At each end of a gantry beam, a carriage that overruns its travel must meet a rubber-like buffer, 40 mm in diameter and 40 mm long, with an M8 stud 11 mm long. Design what holds the buffer on the welded steel beam. With the buffer's axis as datum, the beam's front face lies 62.5 mm behind it, and the beam's top is level with it. The seat of a guide rail runs along that face from 25 to 65 mm below the top, and ends 14 mm short of the plane on which the buffer is mounted. The cross drive can push with 3.4 kN at its peak, along the axis. Two per machine, 200 a year.

The push acts 62.5 mm in front of the beam, so the lug is a short cantilever bent across its thickness. I make it from 20 mm S235 plate, laser cut, drilled and tapped in a jig, and welded to the beam's face just beyond the guide seat.

Its root is 70 mm high, from 5 to 75 mm below the beam's top. There the bending stress is 3,400 x 62.5 / (70 x 20² / 6) = 46 MPa. At 10 mm thick it would be four times that, 182 MPa, too near yield for a welded root. The push also acts 40 mm above the root's middle, and twists it: 3,400 x 40 / (0.275 x 70 x 20²) = 18 MPa of shear. With the bending that makes √(45.5² + 3 x 17.7²) = 55 MPa at 20 mm thick, still far below the yield, which is 225 MPa for S235 of that thickness.

Towards the buffer the plate tapers, to 36 mm at its front edge, since the moment falls to nothing there. The M8 thread goes right through, so the 11 mm stud cannot bottom. It also lets one flat shape serve both ends of the beam: the buffer simply goes in from the other side.

The model, in CadQuery:

```python
"""Buffer lug, lying flat. The buffer's axis on the origin and along z, the beam toward +x, the machine's up toward +y."""

import cadquery as cq

cross_buffer = (40, 40, 8, 11)
beam_s = 300
beam_front = -beam_s / 2
guide_seat = (40, 15)
guide_y = beam_front - guide_seat[1]
block_h = 40
plate_t = 15
plate_back = guide_y - block_h
buffer_lug_t = 20
buffer_y = plate_back - plate_t / 2

reach = beam_front - buffer_y

result = (
    cq.Workplane("XY")
    .polyline([(reach, -75), (reach, -5), (10, 18), (-18, 18), (-18, -18)])
    .close()
    .extrude(buffer_lug_t)
    .edges("|Z")
    .edges(cq.selectors.NearestToPointSelector((10, 18, buffer_lug_t / 2)))
    .fillet(10)
    .edges("|Z and <X")
    .fillet(8)
    .faces(">Z")
    .workplane(origin=(0, 0, 0))
    .hole(cross_buffer[2])
)
```
